Between a gear hub and a taper roller bearing on the middle shaft of a reducer there is a gap that must carry thrust. The ring that fills it turns with the shaft at 553 rpm in oil.

From the hub's end face as datum, the bearing cone's back face is at 4.225 mm. The shaft there is ground to 25.015 mm. A larger step of 29.97 mm ends 1 mm inside the hub.

The hub is 50 mm in diameter with a 30 mm bore and a 1 mm chamfer. An 8 mm wide keyway breaks through its face, up to 18.3 mm from the axis. The cone has a corner radius of 1.5 mm, and its back face reaches 42 mm diameter. Rollers and cage turn at another speed outside that.

Thrust is up to 2.5 kN. We need 1,000 a year.

Length and bore follow from the neighbours: 4.225 mm long, and 25.1 mm inside, so the ring slips over the ground journal with under 0.1 mm of play.

The outside diameter is the real choice. At 38 mm the ring stays inside the cone's 42 mm back face, away from the cage. It also covers the whole keyway, whose corners lie 18.7 mm from the axis.

On the hub it bears between 32 and 38 mm diameter, about 310 mm² after the keyway. 2.5 kN gives 8 MPa there, so unhardened C45 is ample. The ring is turned from tube, which saves drilling out the middle. Both faces are ground parallel, because a wedge-shaped ring would tilt the bearing cone.

The part in build123d (millimetres):

```python
"""Middle spacer."""

from collections import namedtuple
from build123d import *

UP = (Align.CENTER, Align.CENTER, Align.MIN)
REAR = 1
MIDDLE_X = 35
FACE_Y = 61
Screw = namedtuple("Screw", "name d pitch drill clear flats flange head")
SMALL_SCREW = Screw("5/16-18", 7.94, 25.4 / 18, 6.6, 8.4, 12.7, 16.4, 6.8)
Bearing = namedtuple("Bearing", "name bore od width cone cup cone_r cup_r rollers roller angle fit")
MIDDLE_BEARING = Bearing("30305", 25, 62, 18.25, 17, 15, 1.5, 1.5, 13, 8.7, 11.3, 0.015)
Station = namedtuple("Station", "x bearing screw square width corner lip dome sealed")
MIDDLE = Station(MIDDLE_X, MIDDLE_BEARING, SMALL_SCREW, 58.5, 85, 53, 12, 49, None)
THICK, MEDIUM, THIN, END_PLAY = 0.3, 0.15, 0.05, 0.05
CAP_Y = FACE_Y + (THICK + MEDIUM + THIN)
RING_W = 5
RING_RECESS = 1
SEAL_CAP_Y = FACE_Y + THICK
RING_Y = SEAL_CAP_Y + RING_RECESS


def cup_y(station, side):
    return RING_Y - RING_W if side == station.sealed else CAP_Y


def shoulder(station, side):
    """Where along y a cone is backed."""
    return side * (cup_y(station, side) - END_PLAY / 2 - station.bearing.width)


Key = namedtuple("Key", "width height length floor y round")
FAST_KEY = Key(8, 7, 25, 11, 24, True)  # DIN 6885 A
Hub = namedtuple("Hub", "bore d end recess key")
FAST_HUB = Hub(30, 50, 39, 6, FAST_KEY)
Spacer = namedtuple("Spacer", "bore d length")
MIDDLE_SPACER = Spacer(25.1, 38, shoulder(MIDDLE, REAR) - FAST_HUB.end)
spacer = MIDDLE_SPACER

with BuildPart() as ring:
    Cylinder(spacer.d / 2, spacer.length, align=UP)
    Hole(spacer.bore / 2)

result = ring.part
```
